Cover the rear half of the robot's A-shaped upper frame: two legs and the head. x points backward from the seam with the front cover at x = 0; z is height above the floor. In side view each leg follows a line from (0, 1106), leaning 13.2° outward going down; r is the distance outside it.

- Feet end at z = 622, there reaching x = 155 and y = ±242 to ±318.
- A liner closes each leg's inner side up to r = 31.6.
- Fixing blocks to glue to: faces at r = 37.3 (z = 700, 1010) and x = 21 (z = 1372), in both legs' planes.
- A screen bracket's back is at x = 21; M4 screws pass on a 75 mm square round (y 0, z 1295).
- A rack panel between the legs ends at z = 1184.

Stay under 1,600 high. Visitors lean on it. 60 a year.

A single piece for both legs and head avoids visible joints, but it is over 800 mm tall. At 60 a year only vacuum forming makes sense for that: one simple tool, 4 mm ABS sheet that draws down to a wall of about 3 mm, edges and openings trimmed on a router, then paint.

The blocks and bracket set the inner surface, so the outside lies at r = 40.3 on the legs and x = 24 on the head. The frame and bracket behind it take a visitor's push.

To come off the tool, the end faces and the legs' inner faces lean 1.5°. Edges are rounded to 6 mm, and a 250 mm radius leads from leg to head. The head ends at 1,452 mm with 38 mm corners.

Its lower edge is at 1,185, 1 mm above the rack panel. Four 4.5 mm holes let the screen's screws clamp shell and bracket together.

The model, in CadQuery:

```python
"""Back shell."""

import math
import cadquery as cq

BODY_L = 640
WALL = 3
DRAFT = 1.5
TRIM = 0.1  # room at each trimmed rim
DECK_LOW = 566
LEAN, APEX_Z, SILL_Z = 13.2, 1106, 612
LEG_R = 40.3
CHAMFER_R = 32
HEAD_T, TOP, HEAD_R, NECK_R, LINTEL_R, FRAME_EDGE_R = 48, 1452, 38, 250, 12, 6
INNER_Y = 243
FOOT_TOP = 622
BAR_LOW = 1185  # lower edge of the head's back
BRACKET_Z = 1295
VESA = 75
CLEAR = {3: 3.4, 4: 4.5, 5: 5.5, 6: 6.6}
cos, tan = (lambda a, f=f: f(math.radians(a)) for f in (math.cos, math.tan))
NECK_Z = APEX_Z + (LEG_R / cos(LEAN) - HEAD_T / 2) / tan(LEAN)


def leg_x(r, z):
    """Where the line at r from the triangle's side lies at height z."""
    return r / cos(LEAN) + (APEX_Z - z) * tan(LEAN)


def side_y(z):
    """The end face of deck and A-frame leans in by the draft."""
    return BODY_L / 2 - (z - DECK_LOW) * tan(DRAFT)


def triangle(r):
    """The side view's outline at r, in (x, z)."""
    foot = leg_x(0, SILL_Z)
    return cq.Workplane("XZ").polyline([(foot, SILL_Z), (0, APEX_Z), (-foot, SILL_Z)]).close().offset2D(r)


def face_line(inset=0.0):
    """Corners of the A-frame's face at +x in the side view, from below the foot to above the head."""
    neck = NECK_Z - inset * tan(LEAN / 2)
    return [(leg_x(LEG_R - inset, SILL_Z - 20), SILL_Z - 20), (HEAD_T / 2 - inset, neck), (HEAD_T / 2 - inset, TOP + 20)]


def outer_y(x, z):
    """The A-frame's end face, with its draft."""
    return side_y(z) + (leg_x(LEG_R, z) - x) * tan(DRAFT)


def inner_y(x, z):
    """The face toward rack and screen."""
    return INNER_Y - 0.6 - (leg_x(LEG_R, z) - x) * tan(DRAFT)


def shell_plan(lintel, inset=0.0):
    """A half shell seen along x, in (y, z), at the seam: two legs under a head whose lower edge is the lintel."""
    outer = lambda z: outer_y(0, z) - inset
    inner = lambda z: inner_y(0, z) + inset
    low, high, under = SILL_Z - 10, TOP - inset, lintel + inset
    half = [(inner(under), under), (inner(low), low), (outer(low), low), (outer(high), high)]
    outline = half + [(-y, z) for y, z in half[::-1]]
    return (
        cq.Sketch()
        .face(cq.Wire.makePolygon(outline, close=True))
        .vertices(">Y")
        .fillet(HEAD_R - inset)
        .reset()
        .vertices(">>Y[1]")
        .fillet(LINTEL_R + inset)
        .reset()
    )


def shell_form(lintel, wall=0, past=0):
    """The A-frame's half at +x as a solid that reaches back to the seam, or with a wall the room in it."""
    reach = 200
    line = face_line(wall)
    front = (
        cq.Sketch()
        .face(cq.Wire.makePolygon([*line, (2 * reach, line[-1][1]), (2 * reach, line[0][1])], close=True))
        .vertices(">>Y[1]")
        .fillet(NECK_R + wall)
        .reset()
    )
    return (
        cq.Workplane("YZ", origin=(-past, 0, 0))
        .placeSketch(shell_plan(lintel, wall - past * tan(DRAFT)))
        .extrude(reach + past, taper=DRAFT)
        .cut(cq.Workplane("XZ").placeSketch(front).extrude(BODY_L, both=True))
        .edges()
        .filter(lambda e: e.Center().z > SILL_Z and min(e.startPoint().x, e.endPoint().x) > 1)
        .fillet(FRAME_EDGE_R - wall)
    )


def half_shell(lintel):
    below = cq.Workplane("XY", origin=(0, 0, FOOT_TOP + TRIM)).rect(2 * BODY_L, 2 * BODY_L).extrude(-100)
    return (
        shell_form(lintel)
        .cut(shell_form(lintel, WALL, 1))
        .cut(below)
        .cut(triangle(CHAMFER_R).extrude(BODY_L, both=True))
    )


vesa_holes = (
    cq.Workplane("YZ", origin=(0, 0, BRACKET_Z))
    .rarray(VESA, VESA, 2, 2)
    .circle(CLEAR[4] / 2)
    .extrude(HEAD_T)
)

result = half_shell(BAR_LOW).cut(vesa_holes)
```
